I need something to hold an air hose on its barb, for good. Each pump has two such ends, so 400,000 a year.

The hose is braided rubber, 10 mm outside and 5 mm inside. The barb is 11 mm long, 5.2 mm thick, with two ridges of 6.2 mm. Behind it stands a collar of 9 mm, against which the hose end is pushed. Air at 7 bar tries to push the hose off with about 20 N, and people will also pull on it.

Measured from the hose's axis, a lever folds down to 6.3 mm, right beside the collar, and must not touch. Hose and barb are joined before the rest is assembled, so a tool can reach all round. The part is visible, is handled with bare hands and gets wet. It should cost next to nothing.

A crimped cup is the cheapest permanent hold, and it has no screw or sharp end to catch a hand. It is drawn from 0.4 mm DC01 steel in two draws, pierced and nickel plated.

The cup is 11.4 mm across, so its radius of 5.7 mm clears the lever by 0.6 mm. Its inside, 10.6 mm, takes the 10 mm hose. It is 11 mm long and covers the whole barb.

The hole in its bottom is 6.5 mm: it passes over the ridges but not over the 9 mm collar. The bottom is then trapped between collar and hose.

Eight jaws press flats into the wall, 9.6 mm apart inside. Over the ridges the stretched rubber is about 2.2 mm thick, and the flats squeeze it to 1.7 mm. The crimp fades out toward the bottom, which stays round.

The model, in CadQuery:

```python
"""Ferrule."""

import math

import cadquery as cq

FERRULE_D, FERRULE_L, FERRULE_T, FERRULE_R, FERRULE_HOLE, CRIMP_AF = 11.4, 11, 0.4, 1, 6.5, 9.6
CRIMP_Z = 1.5  # the crimp starts here


def cup(d, height, t, r):
    """A drawn cup with its bottom on z = 0; r is the inside radius."""
    return (
        cq.Workplane("XZ")
        .lineTo(d / 2 - t - r, 0)
        .tangentArcPoint((d / 2, r + t), relative=False)
        .lineTo(d / 2, height)
        .lineTo(d / 2 - t, height)
        .lineTo(d / 2 - t, t + r)
        .tangentArcPoint((d / 2 - t - r, t), relative=False)
        .lineTo(0, t)
        .close()
        .revolve(360, (0, 0, 0), (0, 1, 0))
    )


def octagon(af, z):
    """An octagon at height z, af across flats, with a flat towards +x."""
    r = af / 2 / math.cos(math.pi / 8)
    angles = [math.radians(22.5 + 45 * i) for i in range(8)]
    return cq.Wire.makePolygon([cq.Vector(r * math.cos(a), r * math.sin(a), z) for a in angles], close=True)


def jaws(wall):
    """The room between the eight jaws, wall larger than the inside of the ferrule."""
    sections = ((CRIMP_Z, FERRULE_D - 2 * FERRULE_T + 0.1), (3.5, CRIMP_AF), (FERRULE_L, CRIMP_AF))
    room = cq.Solid.makeLoft([octagon(af + 2 * wall, z) for z, af in sections], True)
    return (
        cq.Workplane("XY")
        .circle(FERRULE_D / 2 - FERRULE_T + wall)
        .extrude(FERRULE_L)
        .intersect(cq.Workplane(obj=room))
    )


# eight jaws press flats into it
crimp = jaws(FERRULE_T).cut(jaws(0))

result = (
    cup(FERRULE_D, CRIMP_Z, FERRULE_T, FERRULE_R)
    .union(crimp)
    .cut(cq.Workplane("XY").circle(FERRULE_HOLE / 2).extrude(FERRULE_L))
)
```
